We need a part that keeps a small motor in its gearbox and comes off by hand once the gearbox is off its mounting plate. x runs along the motor from the gearbox's output shaft, z is across its flats, and the motor's axis is at zero.

The motor is 20 mm round and 15 mm over flats. Its rear boss, 10 mm across, ends at x = 53.6. Solder tags stand at the rear at y = ±7.5 and must stay free. The gearbox's neck covers the motor up to x = 37.5 and is 17 mm over its flats. On each flat is a lug 5 mm wide and 0.9 mm high. Its square face is at x = 30.4, toward the shaft, and its ramp ends at 33.6.

The mounting plate lies at z = 9.5. In a fall the 17 g motor pulls back with about 17 N. 40,000 a year, indoors.

A U-shaped clip behind the motor, hooked on the two lugs, needs no screw. I mould it in polypropylene, which bends repeatedly without cracking.

The plate limits the outside to z = ±9.48, and the neck needs ±8.5 inside. That leaves legs about 0.9 mm thick at the lugs and 1.1 mm at the back. The inside narrows slightly toward the back, which gives the core its draft.

Each leg has a window 5.6 mm wide, starting at x = 30.2. The 2.2 mm bar in front of it drops behind the lug. To pass the lug, a leg springs out 0.82 mm over about 20 mm. The strain is 1.5 × 1 × 0.82 / 20² = 0.3%.

The strap is 10 mm wide, which clears the tags by more than 2 mm. Beside the windows the two legs keep 8 mm² between them, so 17 N gives 2 MPa. The 1 mm back bears on the motor's boss and has a 3 mm hole on the axis.

The part in build123d (millimetres):

```python
"""Motor strap."""

from build123d import *

CUT = Mode.SUBTRACT
BOX_FRONT = 26.6
BOX_THICK = 9.5
NECK_FLAT = 8.5
LUG_X = 32
CAN_LONG = 25
CAN_TAIL = 2
STRAP_WIDE, STRAP_THICK = 10, 1


def outline(points, radius=0, plane=Plane.XY):
    """A polygon on a plane; a third number rounds that corner alone."""
    if sum(a[0] * b[1] - a[1] * b[0] for a, b in zip(points, points[1:] + points[:1])) < 0:
        points = points[::-1]
    with BuildSketch(plane) as s:
        Polygon(*[p[:2] for p in points], align=None)
        for x, y, *own in points:
            if r := own[0] if own else radius:
                fillet(s.vertices().sort_by_distance((x, y, 0))[0], r)
    return s.sketch


def panel(z, wide, long, radius=0, at=(0, 0)):
    with BuildSketch(Plane.XY.offset(z)) as s:
        with Locations(at):
            RectangleRounded(wide, long, radius) if radius else Rectangle(wide, long)
    return s.sketch


def span(z, x0, x1, y0, y1, radius=0):
    return panel(z, abs(x1 - x0), abs(y1 - y0), radius, ((x0 + x1) / 2, (y0 + y1) / 2))


def discs(z, d, points=((0, 0),), plane=Plane.XY):
    with BuildSketch(plane.offset(z)) as s:
        with Locations(*points):
            Circle(d / 2)
    return s.sketch


LUG = (3.2, 5)
STRAP_TIP, STRAP_SEAT = LUG_X - 4, BOX_FRONT + CAN_LONG + CAN_TAIL


def strap_room():
    return outline([(STRAP_TIP, -NECK_FLAT - 0.1), (STRAP_SEAT, 0.13 - NECK_FLAT, 3), (STRAP_SEAT, NECK_FLAT - 0.13, 3), (STRAP_TIP, NECK_FLAT + 0.1)],
                   plane=Plane.XZ)


back, half = STRAP_SEAT + STRAP_THICK, BOX_THICK - 0.02
with BuildPart() as p:
    extrude(outline([(STRAP_TIP, -half), (back, -half, 4), (back, half, 4), (STRAP_TIP, half)], plane=Plane.XZ), STRAP_WIDE / 2, both=True)
    extrude(strap_room(), STRAP_WIDE, both=True, mode=CUT)
    extrude(span(0, LUG_X - LUG[0] / 2 - 0.2, LUG_X + 3, -LUG[1] / 2 - 0.3, LUG[1] / 2 + 0.3), BOX_THICK, both=True, mode=CUT)
    extrude(discs(STRAP_SEAT, 3, plane=Plane.YZ), STRAP_THICK, mode=CUT)

result = p.part
```
